This shaft, 1,600 a year, joins a drone's propeller and motor bell to two ball bearings and carries 63 N of lift at 9,500 rpm, while torque passes from bell to propeller without it. With z = 0 on the motor's mounting face, the bearings' bores of 5.992 to 6 mm lie at z = 2 to 7 and 25 to 30, the bell's 7.00 mm bore runs from 32.2 to 38, and the propeller's 6 mm bore from 38 to 49 under an M6 nut 9.1 mm high. From below, an M3 screw bears on the lower inner ring through a 1 mm shim, and a wave washer with a 6.1 mm bore needs a 0.2 mm gap above the upper inner ring; the bell must come out by hand.

Bearings, bell and propeller each need a close fit on one axis, so the shaft is turned and threaded soft, hardened, then ground. Stainless steel 420 hardens and resists damp.

The journal is 5.988 mm and slides in both bearings, so the bell comes out once the end screw is off. Above it, an 8.5 mm collar starts at z = 30.2, which leaves the washer its 0.2 mm gap. A 5.95 mm pilot centres the washer.

The bell presses onto a 7.03 mm seat and stops on the collar. The propeller centres on a 5.98 mm shank. The M6 end reaches z = 61, so two full threads stand out of the nut. Grooves 1.1 mm wide give the grinding wheel its run-out. The lower end stops at z = 1, flush with the shim, and is tapped M3.

To be ground true, the shaft needs a seat for the grinder's 60° centre at each end. The tip has a 60° cone 2 mm across, with a 1 mm pilot hole reaching 2 mm from the end. That clears the centre's point, which goes 1.73 mm deep; in a 90° cone the shaft would ride on the point alone. The M3 hole's mouth has a 60° countersink 4 mm across, as the bare thread would meet the centre with a ragged edge. This leaves the end screw a ring 0.7 mm wide on the shaft's end to tighten against.

CAD program (FreeCAD, mm):

```python
"""Motor shaft."""

import math
import FreeCAD as App
import Part
from FreeCAD import Vector

M3_CORE = 2.5
JOURNAL_D = 5.988
LOWER_BEARING = 2
TUBE_TOP = 30
LEAD_IN = 0.3
SEAT_Z = 38
SHAFT_D = 6
SHAFT_TIP = 61
SHAFT_SEAT_D = 7.03
SHANK_D, SHANK_TOP = 5.98, 46  # ground, to centre the propeller
COLLAR_D = 8.5
COLLAR_TOP = 32.2
END_THREAD = 7
END_HOLE = 9.5
SHIM_T = 1
WAVE_GAP = 0.2
WAVE_PILOT_D, WAVE_PILOT_H = 5.95, 0.4  # centres the washer, and keeps it out of the wheel's run-out
SHAFT_FOOT, COLLAR_Z = LOWER_BEARING - SHIM_T, TUBE_TOP + WAVE_GAP
JOURNAL_TOP, SHAFT_SEAT_TOP = COLLAR_Z - WAVE_PILOT_H, SEAT_Z - 0.5
RELIEF_W, RELIEF_DEPTH, TIP_CHAMFER, CENTRE_D = 1.1, 0.2, 0.7, 2
PILOT_D, PILOT_DEPTH, MOUTH_D = 1, 2, 4  # the pilot hole clears the grinder's centre at the tip; the M3 hole's mouth seats the other
CENTRE_SLOPE = 1 / math.tan(math.radians(30))  # depth to radius in a cone of 60 degrees


def profile(points):
    """A half section (radius, height) to revolve about z."""
    corners = [Vector(x, 0, z) for x, z in points]
    return Part.Face(Part.makePolygon(corners + corners[:1]))


r, shank, journal, seat, collar = SHAFT_D / 2, SHANK_D / 2, JOURNAL_D / 2, SHAFT_SEAT_D / 2, COLLAR_D / 2
section = profile([
    (0, SHAFT_FOOT), (journal - LEAD_IN, SHAFT_FOOT), (journal, SHAFT_FOOT + LEAD_IN),
    # run-out for the grinding wheel
    (journal, JOURNAL_TOP - RELIEF_W), (journal - RELIEF_DEPTH, JOURNAL_TOP - RELIEF_W), (journal - RELIEF_DEPTH, JOURNAL_TOP),
    (WAVE_PILOT_D / 2, JOURNAL_TOP), (WAVE_PILOT_D / 2, COLLAR_Z), (collar, COLLAR_Z), (collar, COLLAR_TOP),
    # run-out for the grinding wheel
    (seat - RELIEF_DEPTH, COLLAR_TOP), (seat - RELIEF_DEPTH, COLLAR_TOP + RELIEF_W), (seat, COLLAR_TOP + RELIEF_W),
    (seat, SHAFT_SEAT_TOP - LEAD_IN), (seat - LEAD_IN, SHAFT_SEAT_TOP), (shank, SHAFT_SEAT_TOP),
    (shank, SHANK_TOP), (r, SHANK_TOP), (r, SHAFT_TIP - TIP_CHAMFER), (r - TIP_CHAMFER, SHAFT_TIP), (CENTRE_D / 2, SHAFT_TIP),
    (PILOT_D / 2, SHAFT_TIP - CENTRE_SLOPE * (CENTRE_D - PILOT_D) / 2), (PILOT_D / 2, SHAFT_TIP - PILOT_DEPTH), (0, SHAFT_TIP - PILOT_DEPTH),
])
shaft = section.revolve(Vector(0, 0, 0), Vector(0, 0, 1), 360)

foot = Vector(0, 0, SHAFT_FOOT)
shaft = shaft.cut(Part.makeCylinder(3 / 2, END_THREAD, foot))
shaft = shaft.cut(Part.makeCylinder(M3_CORE / 2, END_HOLE, foot))
shaft = shaft.cut(Part.makeCone(MOUTH_D / 2, M3_CORE / 2, CENTRE_SLOPE * (MOUTH_D - M3_CORE) / 2, foot))

result = shaft.removeSplitter()
Part.show(result)
```
